Rain must stay out of a robot's hull where a small hatch covers an opening in its flat deck, 46 × 154 mm with 6 mm corners. The hatch is only 2 mm thick aluminium, 68 × 182 mm with 3 mm corners, and its middle lies 1 mm to one side of the opening's; six M3 screws hold it, 29 mm to each side of its middle, at the middle and 85 mm ahead and behind. The seal between the two is opened often to reach the battery plugs, and 25 a year are needed.

The screws are 85 mm apart and the hatch is thin, so a solid rubber seal would bow it up between them and leak. Closed-cell foam gives way under little force and takes up no water. I make it 2 mm thick and squeeze it to 1.4, which leaves it springy enough to be closed again many times.

It follows the hatch outside and the opening inside. That leaves a band 10 and 12 mm wide along the sides and 14 mm at the ends, in one piece without joints at the corners. The screws pass through the band in 5 mm holes, each lined with an aluminium sleeve 5 mm outside, 3.2 mm inside and 1.4 mm long, and so keep it in place. Where the band is narrowest, 2.5 mm of foam is left on each side of a hole. The sleeves are glued into the foam, flush with its underside, so that none is lost when the hatch is off.

The hatch comes to rest on the sleeves, for the foam alone wouldn't stop the screws at 1.4 mm. At about 0.05 N/mm² over 5200 mm² it needs only some 43 N from each, while an M3 tightened to 0.5 N m pulls with about 830 N: it would crush the foam flat round itself and bow the hatch. The sleeves also keep the foam off the threads, which run right through the deck. So the screws go in with a fresh drop of low-strength thread-locking compound at each closing, which keeps rain from creeping down them.

Laser cutting makes it from sheet without a die, which 25 a year would not repay.

The model, in CadQuery:

```python
"""Hatch gasket, uncompressed, with the deck's top at z = 0. x and y are the robot's: the hatch's middle is at (70, 259), not at the origin."""

import cadquery as cq

HATCH_X = 70
HATCH_Y = 259
HATCH_W = 68
HATCH_L = 182
HATCH_GASKET_T = 2
HATCH_SLEEVE_D = 5  # spacer sleeves round the screws, 3.2 inside and 1.4 long: the hatch comes to rest on them
HATCH_SCREWS = [(HATCH_X + i * (HATCH_W / 2 - 5), HATCH_Y + j * (HATCH_L / 2 - 6)) for i in (-1, 1) for j in (-1, 0, 1)]

hatch_opening = (
    cq.Workplane("XY")
    .center(HATCH_X - 1, HATCH_Y)
    .rect(HATCH_W - 22, HATCH_L - 28)
    .extrude(HATCH_GASKET_T)
    .edges("|Z")
    .fillet(6)
)

gasket = (
    cq.Workplane("XY")
    .center(HATCH_X, HATCH_Y)
    .rect(HATCH_W, HATCH_L)
    .extrude(HATCH_GASKET_T)
    .edges("|Z")
    .fillet(3)
    .cut(hatch_opening)
    .faces(">Z")
    .workplane(origin=(0, 0, HATCH_GASKET_T))
    .pushPoints(HATCH_SCREWS)
    .hole(HATCH_SLEEVE_D)
)

result = gasket
```
